A small camera cradle tilts between two fixed plates, and needs an axle on each side. Measure outward from the cradle's middle plane.

- Cradle wall from 15.5 to 20.5 mm, with a reamed 6 mm hole. The axle must not turn or creep in it.
- Bearing 6 x 13 x 5 mm from 22 to 27 mm, in a plate that ends at 28 mm. Only its inner ring, 8.2 mm across, may be touched.
- On one side a gear with a 6 mm bore sits from 31 to 42 mm, held by an M3 set screw at 39 mm.
- On the other side an angle sensor sits from 28 to 32 mm. Its 6 mm bore has a flat 2.4 mm from the axis.
- The gear brings up to 1 N m when the cradle meets its stop.
- A dome leaves 50 mm of room from the middle plane.
- Dry air. The same axle should serve both sides; 24 a year.

One turned axle, 26.5 mm long, does both jobs, because gear and sensor can share the same flat. It is 316 stainless, which needs no coating on its ground journal.

The inner 5 mm is knurled to 6.08 mm and pressed into the cradle's 6 mm hole, so it needs no screw in a thin wall. An 8 mm collar, 1.5 mm thick, stops the press at the right depth. It then spaces the bearing and touches only the inner ring.

The journal is ground to 6.006 mm for a tight bearing fit. Beyond the bearing the shaft drops to 5.98 mm, so gear and sensor slide on. A flat 2.4 mm from the axis runs from 28 mm to the end at 42 mm. It turns the sensor and gives the set screw a seat.

At 1 N m the 6 mm shaft sees 16 x 1,000 / (π x 6³) = 24 MPa, and a little more where the flat is cut.

The model, in CadQuery:

```python
"""Stub axle."""

import cadquery as cq

PRESS = 0.006
EDGE = 0.5  # chamfers and lead-ins
CHEEK_X = 22
CRADLE_W = 41
CRADLE_WALL = 5
AXLE_D, AXLE_PRESS, AXLE_COLLAR_D, AXLE_END, AXLE_FLAT, AXLE_FLAT_FROM = 6, 0.08, 8, 42, 2.4, 28  # the pressed end is knurled


def half_section(points):
    """The face to revolve about z, from (radius, z) points."""
    return cq.Workplane("XZ").polyline(points).close()


AXLE_R, AXLE_ROOT = AXLE_D / 2, CRADLE_W / 2 - CRADLE_WALL
AXLE_PROFILE = [(0, AXLE_ROOT), (AXLE_R - 0.3, AXLE_ROOT), (AXLE_R + AXLE_PRESS / 2, AXLE_ROOT + 0.8),
                (AXLE_R + AXLE_PRESS / 2, CRADLE_W / 2), (AXLE_COLLAR_D / 2, CRADLE_W / 2), (AXLE_COLLAR_D / 2, CHEEK_X),
                (AXLE_R + PRESS / 2, CHEEK_X), (AXLE_R + PRESS / 2, AXLE_FLAT_FROM - 0.8), (AXLE_R - 0.01, AXLE_FLAT_FROM - 0.3),
                (AXLE_R - 0.01, AXLE_END - EDGE), (AXLE_R - EDGE, AXLE_END), (0, AXLE_END)]


def shaft_flat(height, z0, z1):
    return (
        cq.Workplane("XY", origin=(height, 0, z0))
        .box(AXLE_D, AXLE_D, z1 - z0, centered=(False, True, False))
    )


result = (
    half_section(AXLE_PROFILE)
    .revolve(360, (0, 0, 0), (0, 1, 0))
    .cut(shaft_flat(AXLE_FLAT, AXLE_FLAT_FROM, AXLE_END))
)
```
